Above each pair of doors of an outdoor switchgear cabinet, a beam carries the edge of the roof and receives the upper latch rod. Axes: x inward from the cabinet's outer face, y from its middle to the right as seen from outside, z from the pad (mm).
- Side members: inner faces at y ±1,013.
- Roof: underside at z 1,524; M6 screws from above at x 31, y 0 and ±985. It may be loaded with 445 N, at worst all on this beam.
- Roof catch: hangs inside, outer face at x 62; an M6 bolt with a head 14 across comes from inside at y 300, z 1,434.
- Side walls: tops at z 1,449, from x 54 inward and |y| 957 outward.
- Doors: upper edges at z 1,446, rims back to x 54; no straight way in above them.
- Door stop: 80 wide about y 0, below z 1,449, from x 54 inward.
- Latch rod: 5 x 20, rises to z 1,469 at x 29.5, y -178, and sways 5 along y.
- 300 a year.

Roof, doors and lock all meet at this beam. A channel of 3 mm S235, laser cut and folded, gives each of them a face. It is welded into the shell and painted with it.

It is 75 mm high with 62 mm flanges. With 445 N at the middle, the moment is 445 x 2,026/4 = 225,000 N mm. Where hole and cut-out leave 56 mm of each flange, the section modulus is about 13,800 mm³, so bending gives 16 MPa.

The lower flange ends in a lip that hangs 24 mm down. It overlaps the doors by 21 mm and also takes the catch's bolt, with 9 mm from the hole's centre to the edge for a head of 7 mm radius. The lip is left out for 81 mm at the door stop, and beside the walls.

Roof screws and catch bolt are tapped M6 straight into the sheet, three threads deep. The rod's slot, 6.5 x 34 mm, leaves 7 mm at each edge for its sway of 5.

The model, in CadQuery:

```python
"""End header.

The origin is in the middle of the web's outer face, 1,486.5 above the pad. Here x points outward, so depths into the cabinet are negative.
"""

import cadquery as cq

SHEET = 3
HALF = 1016  # half the footprint, both ways
HEADER_H = 75
EAVES = 1524
HEADER_Z = EAVES - HEADER_H
FLANGE = 62
HEADER_LIP = 24
DOOR_STOP_W = 80
WALL_DEPTH = 59
INSIDE_Y = HALF - WALL_DEPTH
ROOF_SCREW_IN = 31
ROOF_END_SCREWS = (ROOF_SCREW_IN - HALF, 0, HALF - ROOF_SCREW_IN)
ROOF_CATCH = (300, HEADER_Z - HEADER_LIP + 9)  # its bolt is inside the locked cable bay; it holds and earths a roof
HEADER_MID = HEADER_Z + HEADER_H / 2
HANDLE_Y = -178
LATCH_IN = 26.5
LATCH_T = 5
LATCH_X = HALF - LATCH_IN - 0.5 - LATCH_T / 2

TOP = HEADER_H / 2
INNER_R = SHEET
OUTER_R = INNER_R + SHEET
LIP_X = SHEET - FLANGE  # the lip's face toward the doors


def end_channel():
    """The flange toward the doors ends in a lip between the jambs; the door stop fills its gap."""
    channel = (
        cq.Workplane("XZ")
        .moveTo(-FLANGE, TOP)
        .lineTo(-OUTER_R, TOP)
        .tangentArcPoint((0, TOP - OUTER_R), relative=False)
        .lineTo(0, OUTER_R - TOP)
        .tangentArcPoint((-OUTER_R, -TOP), relative=False)
        .lineTo(LIP_X + INNER_R, -TOP)
        .tangentArcPoint((LIP_X, -TOP - INNER_R), relative=False)
        .lineTo(LIP_X, -TOP - HEADER_LIP)
        .lineTo(-FLANGE, -TOP - HEADER_LIP)
        .lineTo(-FLANGE, SHEET - TOP - OUTER_R)
        .tangentArcPoint((OUTER_R - FLANGE, SHEET - TOP), relative=False)
        .lineTo(-SHEET - INNER_R, SHEET - TOP)
        .tangentArcPoint((-SHEET, SHEET - TOP + INNER_R), relative=False)
        .lineTo(-SHEET, TOP - SHEET - INNER_R)
        .tangentArcPoint((-SHEET - INNER_R, TOP - SHEET), relative=False)
        .lineTo(-FLANGE, TOP - SHEET)
        .close()
        .extrude(HALF - SHEET, both=True)
    )
    gap = (DOOR_STOP_W + 1) / 2
    for start, end in ((-gap, gap), (INSIDE_Y - 0.5, HALF), (-HALF, 0.5 - INSIDE_Y)):
        notch = cq.Workplane("XY", origin=(-FLANGE, start, -HEADER_H)).box(
            2 * SHEET, end - start, HEADER_H, centered=False
        )
        channel = channel.cut(notch)
    return channel


roof_catch = (
    cq.Workplane("YZ", origin=(-FLANGE, 0, 0))
    .center(ROOF_CATCH[0], ROOF_CATCH[1] - HEADER_MID)
    .circle(6 / 2)
    .extrude(SHEET)
)
roof_screws = (
    cq.Workplane("XY")
    .pushPoints([(-ROOF_SCREW_IN, y) for y in ROOF_END_SCREWS])
    .circle(6 / 2)
    .extrude(HEADER_H)
)
latch_window = (
    cq.Workplane("XY", origin=(LATCH_X - HALF, HANDLE_Y, -HEADER_H))
    .rect(LATCH_T + 1.5, 34)
    .extrude(HEADER_H)
    .edges("|Z")
    .fillet(1)
)

result = end_channel().cut(roof_catch).cut(roof_screws).cut(latch_window)
```
